Between a toy robot's shoulder and elbow goes a link that turns in a socket at each end, is posed by hand, and must survive a 90 N pull on the hand. With the shoulder socket's centre as datum, the elbow's centre lies 13.2 mm outward and 12.1 mm down; the shoulder seat is 8.2 mm across with a mouth 5.4 mm wide at its centre, opening at 25° about the outward axis, while the elbow seat is 7.2 mm across with a slot 5 mm wide that allows an 80° bend. In each seat a rubber ring, 4.5 mm bore and 1.5 mm cord, presses from the side opposite the link, and one design must serve both arms, 100,000 a year.

Acetal slides on rubber, zinc and ABS without grease and is tough, so balls and rod are one moulding. The balls are 8 and 7 mm, with 0.1 mm of play all round.

The rod leaves the shoulder straight out and bends 60° towards the elbow, on a 4.5 mm radius. At 4.8 mm it is as thick as the mouth allows at full swing. A 90 N pull in line with both balls passes about 3.5 mm from its middle: 90 × 3.5 / 10.9 = 29 MPa, plus 5 of tension. The tight curve lifts the inside to about 54 MPa, still below yield. A pull straight out sideways, which the 25° stop keeps out of line, passes about 7 mm off and exceeds yield there, so this is to be tested.

A 7 mm collar follows the bend, with 0.4 mm radii where the rods meet it, and a 4.6 mm stem runs on through the elbow's slot.

The mould parts in the plane of the bend, so the link is symmetric and fits either side. A 2.2 mm cross hole cores each ball, and the gate is on the back of the shoulder ball, inside the ring, where nothing rubs. At a full crosswise swing of the shoulder, or with the elbow turned and bent, the hole's mouths pass over the seat's rim and the ring. They are rounded to 0.4 mm to spare the rubber; whether the link still holds its pose there is to be tested.

CAD program (CadQuery, mm):

```python
"""Upper arm."""

from math import cos, radians, sin, tan
import cadquery as cq

ARM_RUN, ARM_BEND, ARM_LENGTH = 6.2, 60, 14  # shoulder ball to the bend, its angle, on to the elbow ball
BALL, ELBOW_BALL = 8, 7
STEM_FROM = 1.8  # a stem begins so far from its ball's centre
BALL_CORE, BALL_CORE_R = 2.2, 0.4  # one cross hole with rounded mouths cores each ball; in some poses its mouths pass over the seat's rim and the rubber ring
ARM_D, ARM_BEND_R = 4.8, 4.5
ARM_COLLAR = [(0, 3.8), (3.3, 3.85), (3.5, 4.05), (3.5, 6.25), (3.3, 6.45), (0, 6.5)]
ARM_ROOT_R = 0.4  # where the rod runs into the collar
ELBOW_STEM = 4.6


def slope(angle):
    return tan(radians(angle))


def turned(points):
    return cq.Workplane("XY").polyline(points).close().revolve(360, (0, 0, 0), (0, 1, 0))


def cored_ball(d):
    """A joint's ball, with its cross hole along Z."""
    r, hole = d / 2, BALL_CORE / 2
    mouth = hole + d * slope(1)
    core = (
        cq.Workplane("XZ")
        .polyline([(0, -d), (mouth, -d), (hole, 0), (mouth, d), (0, d)])
        .close()
        .revolve(360, (0, 0, 0), (0, 1, 0))
    )
    return cq.Workplane("XY").sphere(r).cut(core).edges(">Z or <Z").fillet(BALL_CORE_R)


def root(y, r):
    """Selects the edge round a stem of radius r where it meets the collar near y."""
    return cq.selectors.BoxSelector((-r - 0.2, y - 0.1, -r - 0.2), (r + 0.2, y + 0.1, r + 0.2), boundingbox=True)


# The arm is built with its bend at the origin and its Y running from the bend to the elbow
ux, uy = sin(radians(ARM_BEND)), -cos(radians(ARM_BEND))  # from the bend to the shoulder
run = ARM_RUN - STEM_FROM
tangent = ARM_BEND_R * slope(ARM_BEND / 2)
path = (
    cq.Workplane("XY")
    .moveTo(run * ux, run * uy)
    .lineTo(tangent * ux, tangent * uy)
    .tangentArcPoint((0, tangent), relative=False)
    .lineTo(0, ARM_COLLAR[2][1])
)
rod_plane = cq.Plane(origin=(run * ux, run * uy, 0), xDir=(uy, -ux, 0), normal=(-ux, -uy, 0))
arm = cq.Workplane(rod_plane).circle(ARM_D / 2).sweep(path)
arm = arm.union(turned(ARM_COLLAR))
arm = arm.edges(root(ARM_COLLAR[1][1], ARM_D / 2)).fillet(ARM_ROOT_R)

r, start, end = ELBOW_STEM / 2, ARM_COLLAR[3][1], ARM_LENGTH - STEM_FROM
arm = arm.union(turned([(0, start), (r, start), (r, end), (0, end)]))
arm = arm.edges(root(ARM_COLLAR[4][1], r)).fillet(ARM_ROOT_R)

arm = arm.union(cored_ball(BALL).translate((ARM_RUN * ux, ARM_RUN * uy, 0)))
arm = arm.union(cored_ball(ELBOW_BALL).translate((0, ARM_LENGTH, 0)))

# shoulder ball to the origin, its stem along X
result = arm.rotate((0, 0, 0), (0, 0, 1), -90 - ARM_BEND).translate((ARM_RUN, 0, 0))
```
